Each foot of a walking toy must stay level while its leg swings 9.2 degrees each way. A link, mostly inside the hollow leg, does that, so its two axes must be as far apart as hip and ankle: 74 mm. We need 200,000 a year.

The upper axis is a fixed post, 6.4 mm thick, with 5.4 mm between its shoulder, 10 mm across, and a retaining washer, 8 mm across. The lower axis is a 3 mm steel pin in the foot, in the same middle plane. Between 49 and 58 mm below the upper axis the link passes a notch in the leg, 10.2 mm wide and reaching 5 mm ahead of and behind the line of the axes. It drifts up to 1 mm there as the leg swings.

A child's 67 N on the toes loads the link with up to 310 N, in pull or push. It shows between leg and foot, so it should look solid from the front.

With 310 N in a part this short, the narrow places count, not the bar. The upper eye may be only 5.4 mm wide, so I make it 5.0 and 10.4 across. A neck of 3.2 × 5.8 mm joins it to the bar: 310/18.6 = 17 MPa, which ABS carries.

The bar is 9.4 mm wide and 6.4 deep. In the notch that leaves 0.4 mm at each side and, after the drift, at least 0.8 mm front and rear.

Solid, it would sink and cool slowly. So it is cored from both sides to a 1.8 mm web between 1.4 mm flanges. The hollows face sideways, and the front shows a plain face.

The mould parts in the middle plane. Both holes are therefore narrowest there, 6.6 and 3.15 mm, and open toward their ends. The lower eye keeps the bar's full 9.4 mm width on the thin pin, which steadies the link against twisting.

The part in build123d (millimetres):

```python
"""Level link."""

import math
from build123d import *

PIN_DRAFT = 0.01  # mm a mm, on the walls of the hollows
HIP_Z = 95
ANKLE_Z = 21
LINK_POST = 6.4
LINK_POST_X = (53.8, 59.2)
LINK_W = 9.4
LINK_DEPTH = 6.4
LINK_EYES = (10.4, 7.6)
ANKLE_PIN = 3
SIDE = Plane.YZ  # sketches in y and z, pulled along x
CUT = Mode.SUBTRACT
HANDS = (1, -1)  # left and right


def sin(angle):
    return math.sin(math.radians(angle))


def cos(angle):
    return math.cos(math.radians(angle))


LEG_L = HIP_Z - ANKLE_Z


def inset(corners, by):
    """Corners (a, b, radius) with each edge moved inward: by is one size, or one for each edge."""
    points = [Vector(*c[:2]) for c in corners]
    hand = math.copysign(1, sum(p.cross(q).Z for p, q in zip(points, points[1:] + points[:1])))
    by = by if isinstance(by, list) else [by] * len(points)
    moved = []
    for k, corner in enumerate(corners):
        a, b = (points[k] - points[k - 1]).normalized(), (points[(k + 1) % len(points)] - points[k]).normalized()
        turn = a.cross(b).Z * hand
        spot = points[k] + (b * by[k - 1] - a * by[k]) / turn
        radius = max(corner[2] - math.copysign(1, turn) * min(by[k - 1], by[k]), 0.2) if corner[2:] and corner[2] else 0
        moved.append((spot.X, spot.Y, radius))
    return moved


def outline(corners, by=0):
    """A closed line through corners, each rounded by its radius."""
    corners = inset(corners, by)
    points, bends = [Vector(*c[:2]) for c in corners], []
    for k, spot in enumerate(points):
        a, b = (points[k - 1] - spot).normalized(), (points[(k + 1) % len(points)] - spot).normalized()
        half, radius = a.get_angle(b) / 2, corners[k][2]
        reach = radius * cos(half) / sin(half)
        bends.append((spot + a * reach, spot + (a + b).normalized() * (radius / sin(half) - radius), spot + b * reach))
    edges = []
    for k, bend in enumerate(bends):
        if corners[k][2]:
            edges.append(Edge.make_three_point_arc(*bend))
        edges.append(Edge.make_line(bend[2], bends[(k + 1) % len(bends)][0]))
    return Wire(edges)


def slab(corners, levels, plane=Plane.XY):
    """An outline lofted straight through levels (height, inset): drafted walls and bevels."""
    return Solid.make_loft([plane.offset(high) * outline(corners, by) for high, by in levels], ruled=True)


def box(a0, a1, b0, b1, radius=0):
    return [(a0, b0, radius), (a1, b0, radius), (a1, b1, radius), (a0, b1, radius)]


def rib(corners, tip, root, plane=Plane.XY, by=0):
    """An outline at its tip, which widens toward its root."""
    return slab(corners, [(tip, by), (root, by - abs(root - tip) * PIN_DRAFT)], plane)


def turned(steps, at=(0, 0), plane=Plane.XY):
    """A round solid through steps (height, diameter), standing at a place on the plane."""
    points = [(0, 0, steps[0][0]), *((d / 2, 0, high) for high, d in steps if d), (0, 0, steps[-1][0])]
    return (plane.location * Pos(*at)) * Solid.revolve(Face(Wire.make_polygon(points)), 360, Axis.Z)


def half_section(steps):
    """The sketch of a round feature about x, through steps (x, diameter)."""
    with BuildSketch() as section:
        Polygon((steps[0][0], 0), *((x, d / 2) for x, d in steps), (steps[-1][0], 0), align=None)
    return section.sketch


half, eye = LINK_W / 2, (LINK_POST_X[1] - LINK_POST_X[0]) / 2 - 0.2
with BuildPart() as link:
    add(slab(box(-LINK_DEPTH / 2, LINK_DEPTH / 2, 1 - LEG_L, -6), [(-half, 0.1), (0, 0), (half, 0.1)], SIDE))
    add([rib(box(1.4 - LINK_DEPTH / 2, LINK_DEPTH / 2 - 1.4, 4.5 - LEG_L, -7.5, 1), hand * 0.9, hand * (half + 1), SIDE) for hand in HANDS], mode=CUT)  # cored
    add(slab(box(-LINK_DEPTH / 2 + 0.3, LINK_DEPTH / 2 - 0.3, -6.5, -3), [(-1.6, 0.05), (0, 0), (1.6, 0.05)], SIDE))
    revolve(half_section([(-eye, LINK_EYES[0] - 0.1), (0, LINK_EYES[0]), (eye, LINK_EYES[0] - 0.1)]), Axis.X)
    add(turned([(-half, LINK_EYES[1] - 0.2), (0, LINK_EYES[1]), (half, LINK_EYES[1] - 0.2)], (0, -LEG_L), SIDE))
    add([turned([(-half, d + 0.9), (0.4 - half, d + 0.1), (0, d), (half - 0.4, d + 0.1), (half, d + 0.9)], at, SIDE)
         for d, at in ((LINK_POST + 0.2, (0, 0)), (ANKLE_PIN + 0.15, (0, -LEG_L)))], mode=CUT)

result = link.part
```
